In a flap actuator's gearbox, three plates on two posts carry the gears. This is the middle one. x and y count from the main shaft, z from the motor's face, in mm.

- Posts at (-3, ±4): 2.6 thick up to z = 2.5, then knurled lands of 2.02 up to 3.3.
- Main shaft: its 1.45 steel tail reaches back to z = 2.6 and needs support here, at 1,110 rpm and up to 5 N.
- Steel gear pin of 1 at (3.9, -2.25), loaded sideways with up to 10 N. Its gear has a 5 mm thrust face at z = 3.4.
- A second gear turns about (3.9, 2.25). Its 5 mm thrust face at z = 2.4 needs a stop in front, while its 2.95 mm pinion runs on forward.
- Room: circuit board at x = -5.5, case walls at y = ±6.3.
- Greased, -5 to +45 °C.
- 100,000 a year.

This plate is a spacer, a bearing and a thrust face at once. Brass suits all three, because the steel shaft and gears rub on it under grease. It is stamped from 0.8 mm C260 strip, and the 10 N on the pin presses on its hole with 10 / (1 x 0.8) = 12.5 MPa.

The outline is 10.6 x 12 mm, which leaves 0.5 mm to the circuit board and 0.3 mm to each wall. Its 2 mm corners are concentric with the posts, so 1 mm of brass surrounds each 2 mm post hole. That is more than the strip's thickness, as punching wants. The holes are 0.02 mm under the posts' lands and grip them.

The shaft turns in a 1.5 mm hole, and the pin slips into one of 1.03 mm.

One corner is cut away for the passing pinion, since a 4 mm hole there would break through the edge. The notch has a 2 mm radius about that gear's axis: 0.5 mm clear of the pinion, yet 0.5 mm under the thrust face.

The model, in OpenSCAD:

```openscad
// Middle plate. z = 0 is its rear face, which lies 2.5 mm in front of the motor's face.

$fn = 96;

MODULE = 0.25;
PINION_Z = 9;
WHEEL_Z = 27;
SEAT_D = 2;
PLATE_T = 0.8;
PLATE_W = 10.6;
PLATE_H = 12;
PLATE_OFFSET = 0.3;
PLATE_R = 2;
NOTCH_R = 0.8;
PIN_SLIP = 1.03;
POSTS = [[-3, 4], [-3, -4]];
CENTRES = MODULE * (PINION_Z + WHEEL_Z) / 2;
PIN_ANGLES = [30, -30];  // axis and pins form an even triangle
GEAR_PINS = [for (a = PIN_ANGLES) CENTRES * [cos(a), sin(a)]];
NOTCH_AT = GEAR_PINS[0] - [PLATE_R, PLATE_R];
JOURNAL_D = 1.5;
MIDDLE_HOLES = [[SEAT_D, POSTS], [JOURNAL_D, [[0, 0]]], [PIN_SLIP, [GEAR_PINS[1]]]];

// rounded plate outline, low corner at the origin
module plate_outline() {
    translate([PLATE_R, PLATE_R])
        offset(r = PLATE_R)
            square([PLATE_W - 2 * PLATE_R, PLATE_H - 2 * PLATE_R]);
}

module holes(sets) {
    for (s = sets, place = s[1])
        translate(place)
            circle(d = s[0]);
}

module middle() {
    linear_extrude(PLATE_T)
        difference() {
            // round the two corners where the notch meets the plate's edge
            offset(r = NOTCH_R)
                offset(delta = -NOTCH_R)
                    difference() {
                        translate([PLATE_OFFSET - PLATE_W / 2, -PLATE_H / 2])
                            plate_outline();
                        // a corner is left out for the passing pinion
                        translate(NOTCH_AT)
                            plate_outline();
                    }
            holes(MIDDLE_HOLES);
        }
}

middle();
```
